When the wing of a survey drone is lowered on to its fuselage, two electrical plugs under the wing enter two sockets. This part holds the sockets in place.

Datum: the centre line, at the rear face of the front frame.

- Sits between two frames 304 mm apart
- Rests on two upright bearers, 6 mm thick, centred 104 mm left and right
- Sockets: 103 mm aft, 70 mm left and right; each has a 50 mm round neck that fits a panel 6 mm thick, and a body 58 mm square below it, glued to the panel's underside
- Push from each plug as the wing bolts draw down: allow 200 N
- Dry, inside the fuselage, warm in the sun
- 40 a year
- Keep the weight down

The sockets want a 6 mm panel, so I check whether 6 mm plywood is strong enough. Each push acts 34 mm inside a bearer and bends the deck by 6.8 N m. Beside the socket holes about 108 mm of width is left, with a section modulus of 650 mm³. That gives 10.5 MPa, which plywood bears easily, even before the glued front edge helps.

The push also drives each socket down, away from the deck, and only the glue between its body and the deck's underside holds it. That face is about 1370 mm², so the glue carries 0.15 MPa, which epoxy bears well if the plastic is roughened first.

The deck is 214 mm wide, out to the bearers' outer faces, and 303.8 mm long. It is glued to the bearers and to both frames, with 0.1 mm at each end for the glue.

Both socket holes are 50.2 mm and are laser-cut in one pass, so their spacing does not depend on fitting.

Behind the sockets the deck has nothing to carry. A window of 178 × 125 mm with 20 mm corners saves about 90 g there. It leaves an 18 mm strip over each bearer and 21 mm at the rear frame for the glue.

The model, in CadQuery:

```python
"""Connector deck. Holds the two sockets under the centre wing's plugs.

y runs aft from a point 83 mm behind the front frame's rear face, z up from the deck's underside.
"""

import cadquery as cq

BOND = 0.1  # glue gap between the deck and each frame
SLIP = 0.2  # play of a socket's neck in its hole
PLY = 6
FRAME_PLY = 9
WING_FRAME_Y = -83
GEAR_FRAME_Y = 230
LINK_X = 70
DECK_BEARER = (104, 30)
PLUG_Y = 20
PLUG_D = 50


def make_plate(x0, x1, y0, y1, thick):
    return (
        cq.Workplane("XY")
        .center((x0 + x1) / 2, (y0 + y1) / 2)
        .rect(x1 - x0, y1 - y0)
        .extrude(thick)
    )


half = DECK_BEARER[0] + PLY / 2

deck = make_plate(-half, half, WING_FRAME_Y + BOND, GEAR_FRAME_Y - FRAME_PLY - BOND, PLY)
window = make_plate(18 - half, half - 18, PLUG_Y + 55, GEAR_FRAME_Y - 30, PLY).edges("|Z").fillet(20)
sockets = (
    cq.Workplane("XY")
    .pushPoints([(s * LINK_X, PLUG_Y) for s in (1, -1)])
    .circle((PLUG_D + SLIP) / 2)
    .extrude(PLY)
)

result = deck.cut(sockets).cut(window)
```
